A survey robot's camera looks out through a round window in the head's face plate. The window goes in from behind and needs a retainer there, pressing it on its O-ring.

Datum: the window's centre, on the plate's rear face.

- Window flange: 49.8 mm across, flush with that face. The view through it is 42 mm wide and must stay free.
- M3 threads in the plate: radius 29 mm, at 45°, 135°, 230° and 310°.
- Two lamp bodies, 8 mm across, stand 31.3 mm from the centre.
- The plate's inner wall passes as near as 32 mm below the centre.
- The camera's lens, 38 mm across, begins 3 mm behind the face.
- Rubble may push the window inward with up to 400 N.
- Five a year.

Lamps and wall leave no room for a full ring out to the screws. The retainer is therefore a narrow ring with four ears, which a laser cuts from 5052 sheet as easily as a plain one.

The bore is 42 mm, equal to the view, so it laps the window's flange by 3.9 mm all round. The outside is 54 mm, which passes the lamp bodies by 0.3 mm. Only at the screws does it grow, in ears of 3.7 mm radius round 3.4 mm holes.

Thickness is 2 mm, which keeps it 1 mm clear of the lens. A push of 400 N bends the 6 mm wide ring between its screws. Taken as a straight beam over the longest arc, 40 mm, built in at both ends, that is about 90 MPa, roughly half of the sheet's yield. Twist comes on top, so a push test on the first head is worth making.

CAD program (CadQuery, mm):

```python
"""Window ring."""

import math
import cadquery as cq

CLEAR = {2: 2.2, 3: 3.4, 4: 4.5, 5: 5.5, 6: 6.6, 10: 11}
LENS_D = 42
LENS_SCREW_R, LENS_SCREW_ANGLES, LENS_RING_D, LENS_RING_T = 29, (45, 135, 230, 310), 54, 2


def polar(r, angle, about=(0, 0)):
    return about[0] + r * math.cos(math.radians(angle)), about[1] + r * math.sin(math.radians(angle))


screws = [polar(LENS_SCREW_R, a) for a in LENS_SCREW_ANGLES]

ring = (
    cq.Workplane("XY")
    .circle(LENS_RING_D / 2)
    .circle(LENS_D / 2)
    .extrude(LENS_RING_T)
    .pushPoints(screws)
    .circle(3.7)
    .extrude(LENS_RING_T)
    .pushPoints(screws)
    .circle(CLEAR[3] / 2)
    .cutThruAll()
)

result = ring
```
